During long operations a surgeon's forearms rest on this pad, across the front of a console. Datum: x = 0 in the middle, y = 0 at the front edge, z = 0 on the plate that carries it.

- The plate is 850 mm wide. It is 160 mm deep at both ends and 100 mm in the middle, where the surgeon sits.
- The resting surface lies at z = 58.
- Four 16 mm posts stand on the plate at x = ±100 and ±240, y = 38, and reach up under the surface. They are cemented to it there, and a screw from below, through the plate, draws each one down. Nothing else holds the pad.
- An emergency stop button for a 22.3 mm hole goes at x = -290, y = 50. It needs a 3 mm panel and 42 mm below the surface.
- A touch pad, 50 mm across, is stuck on flat at x = 0, y = 50, with its lead going down through the surface.
- Load: 300 N from both arms.
- Wiped with disinfectant. 40 a year.

A smooth shell 850 mm long without seams suits vacuum forming: one simple tool, cheap enough for 40 a year. ABS stands wiping, and the button wants a panel of 3 mm. Forming stretches the sheet: the shell has about 1.9 times the area inside its rim, so 3 mm sheet would come out at 1.6 mm on average. It is therefore formed from 4 mm sheet over a male tool, where the top touches first and thins least. If the top keeps 3 mm, the sides are left with about 1.8 mm on average, not the 3 mm that the program draws. The thickness at the button is to be measured on the first shell.

The rim follows the plate's outline. The sides have 3° of draft to leave the tool, then round over the top 26 mm into the flat, so that no edge presses on a forearm. The flat starts 24 mm in from the rim. In the narrow middle that leaves 100 - 48 = 52 mm, just enough for the 50 mm touch pad.

The shell is hollow, with 55 mm under the surface, so the button's 42 mm fits. The posts take the arms' weight, 75 N each if it is shared evenly, and the skin spans between them. The last 185 mm at each end have no post, and there the sides stand on the plate and carry the arm. 150 N on 100 mm of one side, 1.8 mm thick, is 0.8 MPa; it would buckle at about 2 MPa. After forming, the rim is trimmed on the router and two holes are drilled: 22.3 mm for the button and 12 mm for the touch pad's lead.

The part in CadQuery (millimetres):

```python
"""Armrest pad. Here y is counted from the console's origin: the pad's front edge lies at y = -395. x and z are as in the brief."""

import math
from itertools import accumulate
import cadquery as cq

SKIN = 3  # wall of the shell, as drawn
DRAFT = 3  # degrees, on formed covers


def belt(circles):
    """The arcs (x, y, r, start, sweep) of a line laid anticlockwise round circles; a negative r is a hollow corner."""
    normals = [math.atan2(b[1] - a[1], b[0] - a[0]) - math.acos((a[2] - b[2]) / math.dist(a[:2], b[:2]))
               for a, b in zip(circles, circles[1:] + circles[:1])]
    return [(x, y, r, a, (b - a) % math.tau - math.tau * (r < 0))
            for (x, y, r), a, b in zip(circles, normals[-1:] + normals, normals)]


def on_arc(arc, share):
    x, y, r, start, sweep = arc
    return cq.Vector(x + r * math.cos(start + share * sweep), y + r * math.sin(start + share * sweep), 0)


def eased(corners):
    """The circles that round the corners (x, y, r) of an anticlockwise polygon."""
    points, circles = [cq.Vector(x, y, 0) for x, y, _ in corners], []
    for before, here, after, (_, _, r) in zip(points[-1:] + points, points, points[1:] + points[:1], corners):
        a, b = (before - here).normalized(), (after - here).normalized()
        turn = a.cross(b).z
        centre = here + (a + b) * (r / abs(turn))
        circles.append((centre.x, centre.y, math.copysign(r, -turn)))
    return circles


def inset(circles, by):
    return [(x, y, r - by) for x, y, r in circles]


def dome(rim, crown, height, edge, wall=0, draft=DRAFT):
    """A smooth hood that rises from the outline rim at z = 0 to the flat outline crown at height.
    edge: the height that is rounded over.
    With wall: the room inside it."""
    low, high = belt(rim), belt(crown)
    posts, seams = [], []

    def post(a, b, share):
        foot, head = on_arc(a, share), on_arc(b, share)
        return foot, head, (foot - head).dot(on_arc((0, 0, 1, *a[3:]), share))

    for k, (a, b) in enumerate(zip(low, high)):
        n = max(3, round(abs(a[4]) / 0.26), round(abs(a[2] * a[4]) / 40))
        posts += [post(a, b, i / n) for i in range(n + 1)]
        following = (k + 1) % len(rim)
        start, end = posts[-1], post(low[following], high[following], 0)
        n = 2 * max(1, round((end[0] - start[0]).Length ** 0.5 / 4))
        seams.append(len(posts) + n // 2 - 1)  # the skin is one patch a corner
        for share in [(1 - math.cos(math.pi * i / n)) / 2 for i in range(1, n)]:
            posts.append(tuple(p + (q - p) * share for p, q in zip(start, end)))

    poles = [(0, 0), (0, max(height - 2.2 * edge, 0.25 * height)), (0, max(height - 0.9 * edge, 0.5 * height)),
             (0.08, height - 0.3 * edge), (0.5, height), (1, height)]

    def point(rib, u):
        foot, head, gap = rib
        inward, z = (sum(math.comb(5, k) * u ** k * (1 - u) ** (5 - k) * pole[i] for k, pole in enumerate(poles)) for i in (0, 1))
        lean = min(math.tan(math.radians(draft)) / max(gap, 1), 0.5 / height)
        return foot + (head - foot) * (lean * z + (1 - lean * height) * inward) + cq.Vector(0, 0, z)

    def patch_edge(points, a, b):
        shares = [(run - runs[a]) / (runs[b] - runs[a]) for run in runs]
        tangents = [(points[i + 1] - points[i - 1]) * (1 / (shares[i + 1] - shares[i - 1])) for i in (a, b)]
        return cq.Edge.makeSpline(points[a:b + 1], tangents=tangents, parameters=shares[a:b + 1], scale=False)

    steps = [((a[0] - b[0]).Length + (a[1] - b[1]).Length) / 2 for a, b in zip(posts, posts[1:] + posts[:1])]
    runs, wires = [0, *accumulate(steps * 3)], []
    for u in [k / 26 for k in range(27)]:
        points = [point(rib, u) for rib in posts]
        if wall:
            ways = [(b - p).normalized() + (p - a).normalized() for a, p, b in zip(points[-1:] + points, points, points[1:] + points[:1])]
            normals = [way.cross(point(rib, min(u + 0.01, 1)) - point(rib, max(u - 0.01, 0))) for way, rib in zip(ways, posts)]
            points = [p - (cq.Vector(0, 0, 1) if u == 1 else n).normalized() * wall for p, n in zip(points, normals)]
            if u == 0:
                floor = min(p.z for p in points) - 1
                points = [cq.Vector(p.x, p.y, floor) for p in points]
        wires.append(cq.Wire.assembleEdges(
            [patch_edge(points * 3, a, b) for a, b in zip(seams, [*seams[1:], seams[0] + len(posts)])]))
    return cq.Solid.makeLoft(wires)


STOP_HOLE = 22.3  # IEC 60947-5-1 panel hole
ARMREST_PLAN = eased([(-425, -395, 50), (425, -395, 50), (425, -235, 40), (325, -235, 40), (290, -295, 60), (-290, -295, 60), (-325, -235, 40), (-425, -235, 40)])
ARMREST_HOOD = dict(rim=ARMREST_PLAN, crown=inset(ARMREST_PLAN, 24), height=58, edge=26)
ARMREST_BUTTON = (-290, -345)
TOUCH_AT = (0, -345)

pad = cq.Workplane(obj=dome(**ARMREST_HOOD)).cut(cq.Workplane(obj=dome(**ARMREST_HOOD, wall=SKIN)))
pad = (
    pad.copyWorkplane(cq.Workplane("XY", origin=(0, 0, ARMREST_HOOD["height"] + 1)))
    .pushPoints([ARMREST_BUTTON])
    .hole(STOP_HOLE, 7)
    .pushPoints([TOUCH_AT])
    .hole(12, 7)
)

result = pad
```
